The motor that bends a robot's elbow sits behind the shoulder and turns with the upper arm. Something has to hold it there. z runs along the arm from the shoulder's centre, positive to the elbow.

- It fastens to a drum whose rear face is at z 6.2, with M3 threads at (±28, ±22.9). It must also clamp a bearing's inner ring, 80 mm bore, whose rear face is at z 6.
- The motor is 66 mm across and weighs about 1 kg. Its axis lies along x at z -35 and its face at x 20, with M4 threads at y ±19, z -24 and -46. Its body points to -x.
- A tensioner cup goes on the other side, with M3 screws at y ±15.8, z -35.
- Two ropes leave the motor's pinion between x 24 and 38 and run to +z, within 11.2 mm of the middle plane and 37.4 mm of the axis. Together they pull 300 N.
- A flat cable rolls round it at radius 43, where a drum is held at (0, ±37.5) by M3 screws.
- Two more cables, 4 and 3 mm thick, pass through it into the arm on the -x side, within 31 mm of the axis.
- Ten a year.

A flange and a motor mount at right angles could be two plates and a joint. At ten a year I mill both from one aluminium block, which keeps the motor square to the arm.

The flange is 6 mm thick. It reaches the bearing's ring 0.2 mm before the drum, so its screws clamp the ring. Its rim has a radius of 43 mm and carries the cable on.

The motor's wall is split into two legs, 5 mm thick and 21 mm wide, with a 24 mm gap for the ropes. The flange is open there out to radius 39. At their widest the ropes pull 15 mm off the legs' middle: 300 N x 15 mm = 4.5 N m. Across the countersunk screw holes about 118 mm³ remains, so the stress is some 38 MPa, low for 6061-T6. Countersunk screws leave the wall flat for the tensioner cup.

The part in CadQuery (millimetres):

```python
"""Motor cradle."""

import math
import cadquery as cq


def ring(circle, count, start=0):
    """Points on a bolt circle."""
    return [(circle / 2 * math.cos(a), circle / 2 * math.sin(a)) for a in (math.radians(start + 360 * k / count) for k in range(count))]


def corners(x, y, centre=(0, 0)):
    """The four points x and y to each side of a centre."""
    return [(centre[0] + i * x, centre[1] + j * y) for i in (-1, 1) for j in (-1, 1)]


CLEAR = {3: 3.4, 4: 4.5, 5: 5.5, 6: 6.6, 8: 9, 10: 11}
SINK = 2.24  # ISO 10642 head, in thread diameters
MOTOR_WALL = 5
MOTOR_BOLTS = corners(19, 11)
ELBOW_CUP_SCREWS = [(-15.8, 0), (15.8, 0)]
ROLL_BEARINGS = (6, 32)
CRADLE_SCREWS = corners(28, 22.9)
ELBOW_MOTOR_AT = (20, 0, -35)
ROPE_WAY = (12, 38)
LOOP_ROOM = (43, 53)
LOOP_SCREWS = ring(75, 2, 90)

(x, _, z), (half, reach) = ELBOW_MOTOR_AT, ROPE_WAY
bore = 32
bore_y = math.sqrt(bore**2 - x**2)
slot_x = math.sqrt((reach + 1) ** 2 - half**2)

# Flange, open for the motor and the rope
flange = (
    cq.Workplane("XY")
    .circle(LOOP_ROOM[0])
    .moveTo(x, -bore_y)
    .lineTo(x, -half)
    .lineTo(slot_x, -half)
    .threePointArc((reach + 1, 0), (slot_x, half))
    .lineTo(x, half)
    .lineTo(x, bore_y)
    .threePointArc((-bore, 0), (x, -bore_y))
    .close()
    .extrude(ROLL_BEARINGS[0])
    .edges("|Z")
    .filter(lambda e: 31 < math.hypot(e.Center().x, e.Center().y) < 42)
    .fillet(2.7)
)

# Motor wall, one half to each side of the rope
walls = (
    cq.Workplane("XY")
    .pushPoints([(x + MOTOR_WALL / 2, side * (half + 33) / 2) for side in (-1, 1)])
    .rect(MOTOR_WALL, 33 - half)
    .extrude(z - 20)
)

flange_top = cq.Workplane("XY", origin=(0, 0, ROLL_BEARINGS[0]))
wall_face = cq.Workplane("YZ", origin=(x + MOTOR_WALL, 0, z))

cradle = (
    flange.union(walls)
    .copyWorkplane(flange_top)
    .pushPoints(CRADLE_SCREWS)
    .hole(CLEAR[3])
    .copyWorkplane(flange_top)
    .pushPoints(LOOP_SCREWS)
    .hole(3)
    .copyWorkplane(wall_face)
    .pushPoints(MOTOR_BOLTS)
    .cskHole(CLEAR[4], round(SINK * 4 + 0.05, 1), 90)
    .copyWorkplane(wall_face)
    .pushPoints(ELBOW_CUP_SCREWS)
    .hole(3, MOTOR_WALL + 2)
)

result = cradle
```
